Where a 6 mm data cable leaves its plug, it needs a guard against kinking, so that it can bend to a 24 mm radius close behind the head at 0 to 70 °C; its pull is anchored elsewhere. With x from the plug's stop shoulder, negative toward the cable, and the cable's axis at z 3.8, the shells offer a pocket 10.4 wide from x −9.05 to −7.6, with its floor at z −0.8, and a round mouth that opens from 7.4 to 8.0 at x −10. Slider arms with inner faces at y ±3.5 start at x −15, their lower edge falling from z 6.75 there to 5.55 at x −12 and forward, and move back 3 mm, a pull tab surrounds the cable with a 4.6 mm radius tunnel and lies below z −0.1 under the cable from x −35, and the guard may reach x −45; 100,000 are needed a year.

The guard must stiffen the cable at the head and let it go gradually. I mould it in soft TPE directly over the jacket, so it needs no fastening to the cable. It tapers from 8.2 to 7.6 mm, which leaves a wall of 1.1 falling to 0.8, and ends at x −38.

Five pairs of slots, 0.8 wide at 3.1 pitch, cut through to the jacket. They lie above and below, then at the sides, by turns, so the boot bends both ways.

A flange 10 wide and 1.2 thick sits in the shells' pocket. Its sides end at z 5.1, under the slider's arms. Between flange and x −15 the boot is a 7.4 mm neck. At the arms' lower edge, 1.75 above the axis, the neck is 3.26 to each side and clears them. The full 8.2 mm would be 3.71 and touch. Drawn back 3 mm, the arms bring that edge only to x −15, where the neck ends. Behind it the edge rises to z 6.75 at x −18, where the boot is 2.76 to each side.

The model, in CadQuery:

```python
"""Boot."""

import cadquery as cq

DRAFT = 1
AXIS_Z, CABLE_D = 3.8, 6
BOOT_END, BOOT_END_D, BOOT_X, BOOT_D, NECK_X, NECK_D = -38, 7.6, -18.5, 8.2, -15, 7.4
BOOT_SLOTS, SLOT_X, SLOT_PITCH, SLOT_W, SLOT_LAND = 5, -18, 3.1, 0.8, 1.7
FLANGE_X, FLANGE_T, FLANGE_W, FLANGE_BOTTOM, FLANGE_TOP = -9, 1.2, 10, -0.7, 5.1


def pad(x0, x1, width, z0, z1, taper=0):
    """Makes a block that is drawn at z0 and tapers toward z1."""
    return (
        cq.Workplane("XY", origin=((x0 + x1) / 2, 0, z0))
        .rect(x1 - x0, width)
        .extrude(z1 - z0, taper=taper)
    )


def rod(x0, x1, d):
    """Makes a round on the cable's axis."""
    return cq.Workplane("YZ", origin=(x0, 0, AXIS_Z)).circle(d / 2).extrude(x1 - x0)


boot = (
    cq.Workplane("XY", origin=(0, 0, AXIS_Z))
    .polyline([
        (BOOT_END, 0), (FLANGE_X, 0), (FLANGE_X, NECK_D / 2), (NECK_X, NECK_D / 2), (BOOT_X, BOOT_D / 2),
        (BOOT_END, BOOT_END_D / 2),
    ])
    .close()
    .revolve(360, (0, 0, 0), (1, 0, 0))
    .faces("<X").edges().fillet(0.5)
)

for k in range(BOOT_SLOTS):  # slots above and below, and at the sides, by turns
    h = SLOT_LAND + BOOT_D / 2
    slots = (
        cq.Workplane("YZ", origin=(SLOT_X - k * SLOT_PITCH - SLOT_W / 2, 0, AXIS_Z))
        .pushPoints([(h, 0), (-h, 0)] if k % 2 else [(0, h), (0, -h)])
        .rect(BOOT_D, BOOT_D)
        .extrude(SLOT_W)
    )
    boot = boot.cut(slots)

result = (
    boot
    .union(pad(FLANGE_X, FLANGE_X + FLANGE_T, FLANGE_W, AXIS_Z, FLANGE_BOTTOM, DRAFT))
    .union(pad(FLANGE_X, FLANGE_X + FLANGE_T, FLANGE_W, AXIS_Z, FLANGE_TOP, DRAFT))
    .union(rod(FLANGE_X, FLANGE_X + FLANGE_T, NECK_D))
    .cut(rod(BOOT_END, 0, CABLE_D))
)
```
